- Closes the tail end of a drone's fuselage and carries the pusher motor. One per aircraft, 60 a year.
- Datum: the fuselage's rear edge, with the motor's axis as centre.
- The fuselage is a thin plastic shell that fits round this part. Inside it is an oval about 66 wide and 60 high at the rear edge, and it widens forward.
- The motor stands on a 3 mm metal cross behind the part, with four M4 bolts on a 39 mm square. It must come off from outside, with no hand inside the fuselage.
- Four M3 screw heads, 5.5 mm across on a 25 mm circle, stand out of the cross's front face. Three motor leads pass forward 19 mm below the axis.
- Full power: 50 N thrust forward, 1.3 N m torque.

The outline has to follow a shell that tapers and curves, so I print it in PA12. The edge then fits the shell with an even bond line, which a flat plate cut square would not.

It is 8 mm thick: a 5 mm floor under the bolts, plus 3 mm for hexagonal pockets. The pockets are 7.3 mm across flats and hold M4 lock nuts from turning, so the bolts undo from behind. The pockets are open in front, so each nut is also glued in, clear of its thread; otherwise it would drop into the fuselage once its bolt is out. Since the shell widens forward, thrust pushes the part away from the taper and the bond takes it all. About 200 mm of edge × 8 mm is 1,600 mm², so 50 N gives 0.03 MPa.

A 34 mm hole clears the motor's screw heads, which reach 15.3 mm from the axis. A slot 16 mm wide runs from it to 24 mm below the axis for the leads. The torque puts only 1.3 / (4 × 0.0276), 12 N, on each bolt.

The part in FreeCAD (millimetres):

```python
"""Firewall, in the fuselage's coordinates: x forward, y to the left, z up.
The datum, where the motor's axis meets the fuselage's rear edge, lies at x = -322, y = 0, z = 249."""

import math
import FreeCAD as App
import Part
from FreeCAD import Vector

GLUE = 0.15  # bond line
PLAY = 0.15  # a side, where printed or laser-cut pieces slide together
UPPER = 1
LOWER = -1
CLEAR = {2: 2.4, 2.2: 2.5, 2.5: 2.9, 3: 3.4, 4: 4.5}  # clearance holes
NUTS = {4: (7, 3.2, 5), 8: (13, 6.8, 9.2)}  # ISO 10511: across flats, hexagon, height
FUSELAGE = (
    (-340, 26, 223, 247, 275, 2.6, 2.6, 2, 2),
    (-280, 55, 203, 259, 291, 2.5, 2.8, 6, 6),
    (-213, 77, 184, 276, 303, 2.4, 3.5, 12, 11),
    (-114, 94, 169, 299, 317, 2.2, 4.4, 20, 15),
    (-40, 97, 166, 315, 329, 2.1, 4.4, 24, 16),
    (20, 97, 166, 325, 338, 2.1, 4.4, 24, 16),
    (70, 97, 166, 328, 343, 2.1, 4.4, 24, 16),
    (165, 96, 166, 301, 347, 2.3, 4.4, 14, 15),
    (250, 94, 167, 281, 345, 2.3, 4.2, 13, 14),
    (350, 86, 172, 261, 331, 2.3, 3.4, 13, 13),
    (417, 71, 181, 248, 311, 2.3, 2.9, 11, 11),
    (477, 47, 196, 238, 279, 2.2, 2.4, 6, 6),
    (505, 29, 208, 235, 259, 2.0, 2.1, 3, 3),
    (520, 15, 219, 233, 247, 2.0, 2.0, 1, 1),
    (527, 5, 228, 233, 238, 2.0, 2.0, 0, 0),
)
SHELL = 1.4
TAIL_END_X = -322
FIREWALL, NUT_TRAP = 5, 3
PUSH_BOLTS = 25
PUSH_Z = 249
CROSS_BOLT = 19.5


def corners(x, y):
    return [(x, y), (x, -y), (-x, y), (-x, -y)]


def faired(rows):
    """A smooth curve through the rows that never overshoots them, as a function of 0 to 1 along its length."""
    steps = [math.hypot(b[0] - a[0], max(abs(v - u) for u, v in zip(a[1:5], b[1:5]))) for a, b in zip(rows, rows[1:])]
    rates = [[(v - u) / h for u, v in zip(a, b)] for a, b, h in zip(rows, rows[1:], steps)]
    slopes = [rates[0], *([2 * p * q / (p + q) if p * q > 0 else 0 for p, q in zip(a, b)] for a, b in zip(rates, rates[1:])), rates[-1]]

    def row(share):
        s, k = share * sum(steps), 0
        while k < len(steps) - 1 and s > steps[k]:
            s, k = s - steps[k], k + 1
        t, h = s / steps[k], steps[k]
        return [(1 + 2 * t) * (1 - t) ** 2 * a + t * (1 - t) ** 2 * h * p + t * t * (3 - 2 * t) * b + t * t * (t - 1) * h * q
                for a, b, p, q in zip(rows[k], rows[k + 1], slopes[k], slopes[k + 1])]
    return row


def root_of(rising, low, high):
    for _ in range(42):
        middle = (low + high) / 2
        low, high = (middle, high) if rising(middle) < 0 else (low, middle)
    return low


def share_at(rows, station):
    return root_of(lambda share: faired(rows)(share)[0] - station, -0.05, 1)


def skin_point(rows, face, share, turn):
    """A point of a body's upper or lower skin; turn runs from 0 at the left chine to pi at the right one."""
    x, half, keel, chine, crown, full_up, full_down, lean_up, lean_down = faired(rows)(share)
    high, full, lean = (crown - chine, full_up, lean_up) if face == UPPER else (keel - chine, full_down, lean_down)
    c, s = math.cos(turn), math.sin(turn)
    r = (abs(c) ** full + abs(s) ** full) ** (-1 / full)
    return x, (half - lean * r * s) * r * c, chine + high * r * s


def skin_normal(rows, face, share, turn, step=1e-3):
    ax, ay, az = (b - a for a, b in zip(skin_point(rows, face, share - step, turn), skin_point(rows, face, share + step, turn)))
    _, by, bz = (b - a for a, b in zip(skin_point(rows, face, share, turn - step), skin_point(rows, face, share, turn + step)))
    normal = (ay * bz - az * by, -ax * bz, ax * by)
    return [-face * v / math.hypot(*normal) for v in normal]


def inset_point(rows, face, share, turn, inset):
    (x, y, z), (_, ny, nz) = skin_point(rows, face, share, turn), skin_normal(rows, face, share, turn)
    depth = inset / (ny * ny + nz * nz)
    return x, y - ny * depth, z - nz * depth


def spline(points, first_way, last_way):
    """A cubic spline through the points, one unit of parameter apart, with the given derivatives at its ends."""
    last = len(points) - 1
    ways = [first_way] + [Vector(0, 0, 0)] * (last - 1) + [last_way]
    for _ in range(40):  # settles on continuous curvature
        for k in range(1, last):
            ways[k] = ((points[k + 1] - points[k - 1]) * 3 - ways[k - 1] - ways[k + 1]) * 0.25
    poles = [points[0], points[0] + first_way * (1 / 3)]
    poles += [points[k] * 2 - points[k + 1] + (ways[k] * 2 + ways[k + 1]) * (1 / 3) for k in range(1, last)]
    poles += [points[last] - last_way * (1 / 3), points[last]]
    curve = Part.BSplineCurve()
    curve.buildFromPolesMultsKnots(poles, [4] + [1] * (last - 1) + [4], [float(k) for k in range(last + 1)], False, 3)
    return curve


def skin_arc(rows, face, share, inset=0, short=0, count=16):
    """Half a section, inset from the skin; its ends stop short of the chine's level by that much."""
    chine = faired(rows)(share)[3]
    first = root_of(lambda turn: face * (inset_point(rows, face, share, turn, inset)[2] - chine) - short, -0.4, 1.2)
    step = (math.pi - 2 * first) / count
    at = lambda k: Vector(*inset_point(rows, face, share, first + k * step, inset))
    ways = [(at(k + 0.2) - at(k - 0.2)) * (1 / 0.4) for k in (0, count)]
    return spline([at(k) for k in range(count + 1)], *ways)


def shares(rows, start, end, count=5):
    first, last = share_at(rows, start), share_at(rows, end)
    return [first + (last - first) * k / count for k in range(count + 1)]


def closed(a, b):
    """Two arcs, joined by lines."""
    return Part.Wire([
        a.toShape(),
        Part.LineSegment(a.EndPoint, b.EndPoint).toShape(),
        b.toShape(),
        Part.LineSegment(b.StartPoint, a.StartPoint).toShape(),
    ])


def body(rows, inset, start, end, short):
    """The room inside a body, from start to end along x."""
    sections = [closed(*(skin_arc(rows, face, s, inset, short) for face in (UPPER, LOWER))) for s in shares(rows, start, end)]
    return Part.makeLoft(sections, True, False, False, 8)


X = Vector(1, 0, 0)
firewall = body(FUSELAGE, SHELL + GLUE, TAIL_END_X, TAIL_END_X + FIREWALL + NUT_TRAP, 0.5)

back = TAIL_END_X - 1
through = FIREWALL + NUT_TRAP + 2
opening = Part.makeCylinder(PUSH_BOLTS / 2 + 4.5, through, Vector(back, 0, PUSH_Z), X)
leads = Part.makeBox(through, 16, 24, Vector(back, -8, PUSH_Z - 24))  # way for the motor's leads
leads = leads.makeFillet(4, [e for e in leads.Edges if e.BoundBox.XLength > through / 2])
firewall = firewall.cut(opening.fuse(leads).removeSplitter())

nut_radius = (NUTS[4][0] / 2 + PLAY) / math.cos(math.pi / 6)
for y, z in corners(CROSS_BOLT, CROSS_BOLT):
    firewall = firewall.cut(Part.makeCylinder(CLEAR[4] / 2, through, Vector(back, y, PUSH_Z + z), X))
    # captive nuts let the motor come off from outside
    points = [Vector(TAIL_END_X + FIREWALL,
                     y + nut_radius * math.cos(math.radians(90 + 60 * k)),
                     PUSH_Z + z + nut_radius * math.sin(math.radians(90 + 60 * k))) for k in range(6)]
    nut = Part.Face(Part.makePolygon(points + points[:1])).extrude(X * (NUT_TRAP + 1))
    firewall = firewall.cut(nut)

result = firewall.removeSplitter()
Part.show(result)
```
